We need a cover for half of the gripper's guide channel and the end of that half, fitted after the jaws are in. IP30 applies: no opening of 2.5 mm or more with the jaws closed. Datum: the middle of the channel's floor, x outward, z up. The channel is just over 28 mm wide and ends at x 32. Rail tops lie at z 12, runner tops at z 11.6, and the jaw heads begin at z 12.8. A jaw neck, 6.2 mm wide with rounded roots, stands at y 6.4; it spans x 15 to 23 when open and 5 to 13 when closed. The runner beneath then ends at x 21.2. The end plate's outer face is at x 31.5, with M2 screws through it at y 0 and ±12, z 2.8. Switching flags 5 mm wide, tops at z 1.5, come out at y ±6.4. The cover carries no load. 2,000 a year.

Only 1.2 mm lies between runner and jaw head, so the cover is 0.5 mm stainless sheet resting on the rails. That leaves 0.4 mm below it and 0.3 mm above.

One bend turns the sheet down over the end plate, where the same three screws hold it. Their holes are 2.6 mm, so the cover can settle on the rails before it is tightened; the outer two are open slots.

The neck's slot is open at the inner edge, so the cover slides in from the side past a jaw that is already there. It is 7.8 mm wide to clear the neck's rounded roots and ends at x 23.5, 0.5 mm beyond the open neck. With the jaws closed, the runner fills it up to x 21.2 and 2.3 mm stay open. Notches 5.8 mm wide, reaching up to z 1.9, let the flags through. The blank is laser cut, bent once and tumbled.

CAD program (build123d, mm):

```python
"""Gap cover. Closes half of the channel and one of its ends; the jaw's neck runs in its slot."""

from build123d import *

WIDTH = 64
GUIDE_L = 29
CHANNEL_W, CHANNEL_FLOOR = 28, 16.5  # the rails stand on its floor
TROUGH_FLOOR = 10.7
JAW_Y = 6.4
ROW_SPAN = 6.8
ROW_GAP = 0.6
COVER_T = 0.5
COVER_R = 0.5
COVER_HOLE_D = 2.6
SHEET_PLAY = 0.2
SHEET_GAP = 0.4  # between cut sheet and what moves past it
RAIL_H = GUIDE_L - CHANNEL_FLOOR - COVER_T
RAIL_HOLE_Y = 12
END_SCREW_H = 2.8
SHEET_W = CHANNEL_W - 2 * SHEET_PLAY
RUNNER_W = ROW_SPAN - ROW_GAP
RACK_H = 7
RACK_LIFT = 0.3
JAW_FOOT = TROUGH_FLOOR + RACK_LIFT + RACK_H - CHANNEL_FLOOR  # above the channel's floor
FLAG_W = 5
FLAG_NOTCH_W, FLAG_NOTCH_H = FLAG_W + 2 * SHEET_GAP, JAW_FOOT + SHEET_GAP  # under 2.5 high (IP30)
OPENING = 30
NECK_L = 8
NECK_GAP = 0.5
NECK_SLOT_L, NECK_SLOT_W = OPENING / 2 + NECK_L + NECK_GAP, RUNNER_W + 4 * SHEET_GAP  # clears the neck's roots
ON_BASE = (Align.CENTER, Align.CENTER, Align.MIN)

with BuildPart() as cover:
    end, top = WIDTH / 2, RAIL_H + COVER_T
    with BuildSketch(Plane.XZ) as section:
        Polygon((SHEET_PLAY, top), (SHEET_PLAY, RAIL_H), (end - COVER_T, RAIL_H), (end - COVER_T, SHEET_PLAY), (end, SHEET_PLAY), (end, top), align=None)
        fillet(section.vertices().sort_by_distance((end - COVER_T, RAIL_H))[0], COVER_R)
        fillet(section.vertices().sort_by_distance((end, top))[0], COVER_R + COVER_T)
    extrude(amount=SHEET_W / 2, both=True)
    with Locations((0, JAW_Y, RAIL_H)):
        Box(2 * NECK_SLOT_L, NECK_SLOT_W, COVER_T, align=ON_BASE, mode=Mode.SUBTRACT)
    with Locations((end, 0)), GridLocations(0, 2 * JAW_Y, 1, 2):
        Box(2 * COVER_T, FLAG_NOTCH_W, FLAG_NOTCH_H, align=ON_BASE, mode=Mode.SUBTRACT)
    with BuildSketch(Plane.YZ.offset(end)):  # wide, so that the cover is set down on the rails before it is screwed tight
        with Locations((0, END_SCREW_H)):
            Circle(COVER_HOLE_D / 2)
            with GridLocations(SHEET_W, 0, 2, 1):
                SlotCenterToCenter(SHEET_W - 2 * RAIL_HOLE_Y, COVER_HOLE_D)
    extrude(amount=-COVER_T, mode=Mode.SUBTRACT)

result = cover.part
```
